A levelling rod hangs beside a robot's aluminium elbow lever on the part wanted here. Distances run from a seat on the lever's far side, at the floor of a recess 102 mm wide and 6 mm deep. The lever is 34 mm thick there and has a bore of 38.03 mm with a 0.8 mm chamfer, and round it eight M6 threads on a 76 mm circle. The rod's eye reaches from 37 to 117 mm. In it sit two opposed tapered roller bearings with 30 mm bores, whose inner rings span 45 to 109 mm, and a lip seal for a 38 mm shaft at 37 to 44 mm. An M30 x 1.5 lock nut, 7 mm thick, follows the second bearing and moves its ring to set the preload. A cap leaves room up to 120 mm. In a hard stop the rod pulls with 7 kN across the axis, at 77 mm. The rod is already in place when this part goes in. The number is 400 a year.

Since the rod hangs on one side only, the pin is a cantilever. It has to enter through the lever and then through the waiting eye, so its diameters step down from the flange to the tip.

A flange of 100 by 10 mm lies in the recess, held by eight M6 screws with sunk heads on a 76 mm circle. Next comes 38 mm, which fills the lever's bore, carries the seal's lip and ends at 45 mm as the first bearing's shoulder. The bearing seat is 29.98 mm, so the rings slide and the nut can set the preload. The M30 x 1.5 thread ends at 118 mm, inside the cap.

The 30 mm section at the shoulder is 32 mm from the load: 7,000 · 32 / 2,650 = 84 MPa. The 38 mm one under the flange bears more, as the play in the bore may leave the whole moment to it: 7,000 · 77 / 5,390 = 100 MPa. 42CrMo4 takes both with a wide margin. The pin is turned and drilled, then hardened and ground, so that lip and rings don't wear it. Hardening could crack sharp inner corners under the flange and at the shoulder, where the pin is stressed most. So each has a radius of 0.6 mm, which the bore's chamfer and the bearing ring's 1 mm corner clear.

The model, in FreeCAD:

```python
"""Lever pin. z = 0 is the seat on the lever, and the pin runs down from it: 45 mm from the seat is z = -45."""

import math
import FreeCAD as App
import Part
from FreeCAD import Vector


def polar(radius, degrees):
    return radius * math.cos(math.radians(degrees)), radius * math.sin(math.radians(degrees))


def ring(circle, count):
    return [polar(circle / 2, 180 / count + 360 * k / count) for k in range(count)]


CLEARANCE = 6.6  # ISO 273, M6
COUNTERBORE = 11
LEAD_IN = 0.8
SLIDE = 0.02  # play of the bearing rings that float, that a cap clamps, or that a nut or a shim moves to set the preload

PIN_FLANGE = 10
PIN_TIP = 29.95
CORNER_R = 0.6  # at the bearing's shoulder and under the flange, where hardening could crack a sharp corner
ROD_PIN_SCREWS = ring(76, 8)

tip_r = PIN_TIP / 2
seat_r = (30 - SLIDE) / 2
shoulder_r = 38 / 2
flange_r = 100 / 2

# the (radius, z) corners of the turned steps, with a lead-in at each proud edge
points = [
    (0, -118),
    (tip_r - LEAD_IN, -118),
    (tip_r, -118 + LEAD_IN),
    (tip_r, -105),
    (seat_r, -105 + 2 * LEAD_IN),  # onto a seat that is hardly wider
    (seat_r, -45),
    (shoulder_r - LEAD_IN, -45),
    (shoulder_r, -45 + LEAD_IN),
    (shoulder_r, 0),
    (flange_r - LEAD_IN, 0),
    (flange_r, LEAD_IN),
    (flange_r, PIN_FLANGE - LEAD_IN),
    (flange_r - LEAD_IN, PIN_FLANGE),
    (0, PIN_FLANGE),
]
profile = Part.makePolygon([Vector(r, 0, z) for r, z in points + points[:1]])
pin = Part.Face(profile).revolve(Vector(0, 0, 0), Vector(0, 0, 1), 360)

corners = [(seat_r, -45), (shoulder_r, 0)]
pin = pin.makeFillet(CORNER_R, [
    e for e in pin.Edges
    if isinstance(e.Curve, Part.Circle)
    and any(math.dist((e.Curve.Radius, e.Curve.Center.z), corner) < 0.01 for corner in corners)
])

# Clearance holes through the flange, counterbored for the sunk heads
cuts = []
for x, y in ROD_PIN_SCREWS:
    cuts.append(Part.makeCylinder(CLEARANCE / 2, PIN_FLANGE + 1, Vector(x, y, -1)))
    cuts.append(Part.makeCylinder(COUNTERBORE / 2, 6.5 + 1, Vector(x, y, PIN_FLANGE - 6.5)))

result = pin.cut(cuts)
Part.show(result)
```
